This is the fixed inner half of a drone's arm. It joins the body to the folding joint and carries the arm's leads inside.

All positions run outward from the aircraft's centre. The body's socket is a rounded square, 35.4 mm across flats with 10 mm corners. It reaches from a stop at 61 to its mouth at 167. Three vertical M3 bolts cross it on the centre line at 76, 110 and 144. The folding joint has a matching socket from 265 to a stop at 323. It takes 3 mm fasteners at 275 and 303 in the middle of all four sides, and has an 8 mm lead hole on top at 289.

The rotor, 703.5 out, lifts with up to 100 N. Its leads lie in loose coils about 26 mm across. The rotor must stand upright without adjusting. Spray and sun reach the tube. Weight matters; we build 6,000 a year.

Both sockets are rounded squares, so a tube of that section sets the rotor upright by itself. I take 35 mm drawn or extruded stock in 6063-T6 with a 1.5 mm wall, sawn to 262 mm to reach from stop to stop. The 32 mm bore leaves room for the coiled leads.

The worst section is at the outermost bolt, where two 3.4 mm holes cut the top and bottom walls. Even if nothing further out helped, it would carry 100 x (703.5 - 144) = 56 N m. On 1,540 mm³ that is 36 MPa, far below yield at about 170 MPa. The tube weighs about 125 g.

All holes are drilled in one jig, so that they line up with both sockets: three through holes for the bolts, eight of 3.1 mm for the joint's fasteners and one of 8 mm on top for the lead. Black anodising protects it from spray.

CAD program (CadQuery, mm):

```python
"""Inner tube. Its z runs outward along the arm from the tube's inner end, 61 from the aircraft's centre; its y points up on the aircraft."""

import cadquery as cq

M3_CLEAR = 3.4
LANE_RIBS = (76, 93, 110, 127, 144)
ARM_BOLTS = LANE_RIBS[::2]
INNER_AF, INNER_CORNER, INNER_WALL, INNER_FROM, INNER_TO = 35, 10, 1.5, 61, 323
FLANGE_X = 330
FORK_RIVETS = (-55, -27)
RIVET_HOLE = 3.1
FORK_PORT_X = -41
FORK_PORT_D = 8


def tube_place(x):
    """The inner tube's own z at x from the centre."""
    return x - INNER_FROM


def rounded_bar(width, corner):
    """A square bar as long as the tube, its long edges rounded."""
    return cq.Workplane("XY").rect(width, width).extrude(INNER_TO - INNER_FROM).edges("|Z").fillet(corner)


bolt_points = [(0, tube_place(x)) for x in ARM_BOLTS]
rivet_points = [(0, tube_place(FLANGE_X + x)) for x in FORK_RIVETS]

bolt_holes = cq.Workplane("XZ").pushPoints(bolt_points).circle(M3_CLEAR / 2).extrude(INNER_AF, both=True)
rivet_holes_y = cq.Workplane("XZ").pushPoints(rivet_points).circle(RIVET_HOLE / 2).extrude(INNER_AF, both=True)
rivet_holes_x = cq.Workplane("YZ").pushPoints(rivet_points).circle(RIVET_HOLE / 2).extrude(INNER_AF, both=True)
fork_port = (
    cq.Workplane("XZ", origin=(0, INNER_AF / 2, tube_place(FLANGE_X + FORK_PORT_X)))
    .circle(FORK_PORT_D / 2)
    .extrude(4)
)

result = (
    rounded_bar(INNER_AF, INNER_CORNER)
    .cut(rounded_bar(INNER_AF - 2 * INNER_WALL, INNER_CORNER - INNER_WALL))
    .cut(bolt_holes)
    .cut(rivet_holes_y)
    .cut(rivet_holes_x)
    .cut(fork_port)
)
```
